A welding robot's torch lead hangs from a wire feeder in front of a 200 mm square ram. As the wrist turns, the lead would wrap round the ram. An arm has to hold it off.

- Datum: the top of a plain bearing, bore 16.25, 80 long, under the feeder. Its axis leans 6 degrees forward, so that the arm falls back to the front. Heights and slopes here count as if it stood upright.
- The lead is to be tied on 420 to 485 mm out from the bearing's axis, 395 to 450 below the datum.
- Lead: 20 mm thick, least bend radius 60, with an 8 mm hose beside it. They weigh 15 N on the arm.
- No drive: the lead itself tows the arm, 130 degrees one way and 116 the other.
- A 6 mm stop plate, bore 16.2, is welded to the arm below the bearing, with a 3 mm washer between. On top of the bearing come another washer and two 8 mm nuts, M16 × 1.5.
- Meeting a stop: 16 N m.
- 20 a year.

Journal, arm and lead support can all be one bent rod. I use 16 mm bright S235, whose drawn surface runs in the bearing without machining. Its top is threaded first, then it is bent, and blackened with the stop plate.

The straight journal is 147 long. It stands 22 above the bearing for washer and nuts, and runs on below it past the stop plate. A 60 degree bend leads into a 510 mm run that slopes down at 30 degrees, and the lead lies along it. That brings the ties to the place asked for.

Both bends have an 80 mm radius, so a lead that follows them stays above its 60. The last 35 mm turns down by another 40 degrees, away from the lead, which leaves the arm without rubbing on the rod's end.

Lead and rod together bend the journal by 15 × 0.45 + 2.8 = 9.5 N m, or 9,500 / 402 = 24 MPa. Meeting a stop twists the journal, which gives 16,000 / 804 = 20 MPa of shear. It also bends the sloping run where that begins, by about 16,000 / 402 = 40 MPa.

CAD program (build123d, mm):

```python
"""Lead arm. Bright rod: a journal, a sloping run that the lead lies on, and an end that is turned down away from the lead."""

from build123d import *

LEAD_ARM_D, LEAD_ARM_TOP, LEAD_ARM_RUNS, LEAD_ARM_TURNS, LEAD_ARM_BEND, LEAD_ARM_CHAMFER = 16, 22, (147, 510, 35), (60, 40), 80, 1

(journal, run, end), (out, down) = LEAD_ARM_RUNS, LEAD_ARM_TURNS
with BuildPart() as arm:
    with BuildLine(Plane.XZ) as path:
        leg = Line((0, LEAD_ARM_TOP), (0, LEAD_ARM_TOP - journal))
        for turn, length in ((out, run), (-down, end)):
            bend = JernArc(leg @ 1, leg % 1, LEAD_ARM_BEND, turn)
            leg = Line(bend @ 1, bend @ 1 + (bend % 1) * length)
    with BuildSketch(Plane.XY.offset(LEAD_ARM_TOP)):
        Circle(LEAD_ARM_D / 2)
    sweep(path=path.wire())
    chamfer(arm.faces().filter_by(GeomType.PLANE).edges(), LEAD_ARM_CHAMFER)

result = arm.part
```
